The drive of a wire feeder sits in a sheet steel hood. On the left the hood needs a side that stiffens it, yet lets a hand in to the drive.

Lengths run forward from the outside of the hood's rear wall, heights up from the runners' underside.
- The roof starts 188 high at the rear and rises forward at 28.5°, to its end at 261. The hood's right side runs on to 275, and this one matches it. Roof and rear wall are 1.5 mm steel, and the side joins them along their edges.
- Below, the side is held by a steel runner 25.4 high.
- Inside, 41 behind the side, is a clear cover from 12 to 237 and from 96 to 219 high. It is taken out by hand through this side; it can be moved 13 forward and 45 down first.
- The feeder, 27 kg, is lifted by a handle on the roof.
- Gloved hands. 200 a year.

Taking the cover out decides the opening. The cover is 225 long, and moved 13 forward it spans 25 to 250. An opening from 24 to 251 lets it pass with 1 to spare at each end.

What remains is a frame 24 wide at front, rear and along the roof. Half the feeder's weight, 130 N, hangs on it in a lift; two strips of 24 × 1.52 hardly notice that. A closed panel would be stiffer but would need a door.

The opening's lower edge is at 30.4, which leaves 5 above the runner for the weld. Its corners have 15 radius, so they neither crack nor scratch. Outside, the lower rear corner is rounded by 35.

It is one flat piece of 1.52 S235, cut by laser. The edges are then broken by 0.3, because a hand goes through here at every change of wire.

CAD program (CadQuery, mm):

```python
"""Window side. The left side, open for a hand at the drive's cover.
x runs toward the rear, and the outside of the hood's rear wall is at x = 922; y runs up from the runners' underside, and z = 0 is the outer face."""

import math
import cadquery as cq

SHEET = 1.52
BOX = 25.4
EDGE_BREAK = 0.3  # on the cut edges of large pieces that a hand meets; small ones are tumbled
HOOD_YS = (647, 922)
HOOD_H = 188
HOOD_SLOPE = 28.5
WINDOW_RIM = 24


def cos(degrees):
    return math.cos(math.radians(degrees))


def tan(degrees):
    return math.tan(math.radians(degrees))


def make_hood_side():
    front, rear = HOOD_YS
    return (
        cq.Workplane("XY")
        .polyline([(front, 0), (rear, 0), (rear, HOOD_H), (front, HOOD_H + (rear - front) * tan(HOOD_SLOPE))])
        .close()
        .extrude(SHEET)
        .edges("|Z").edges("not <Y").fillet(3)
        .edges("|Z and >X and <Y").fillet(35)
    )


front, rear, top = HOOD_YS[0] + WINDOW_RIM, HOOD_YS[1] - WINDOW_RIM, HOOD_H - WINDOW_RIM / cos(HOOD_SLOPE)
window = (
    cq.Workplane("XY")
    .polyline([(front, BOX + 5), (rear, BOX + 5), *[(y, top + (HOOD_YS[1] - y) * tan(HOOD_SLOPE)) for y in (rear, front)]])
    .close()
    .extrude(SHEET)
    .edges("|Z").fillet(15)
)
side = make_hood_side().cut(window).faces("|Z").edges().chamfer(EDGE_BREAK)

result = side
```
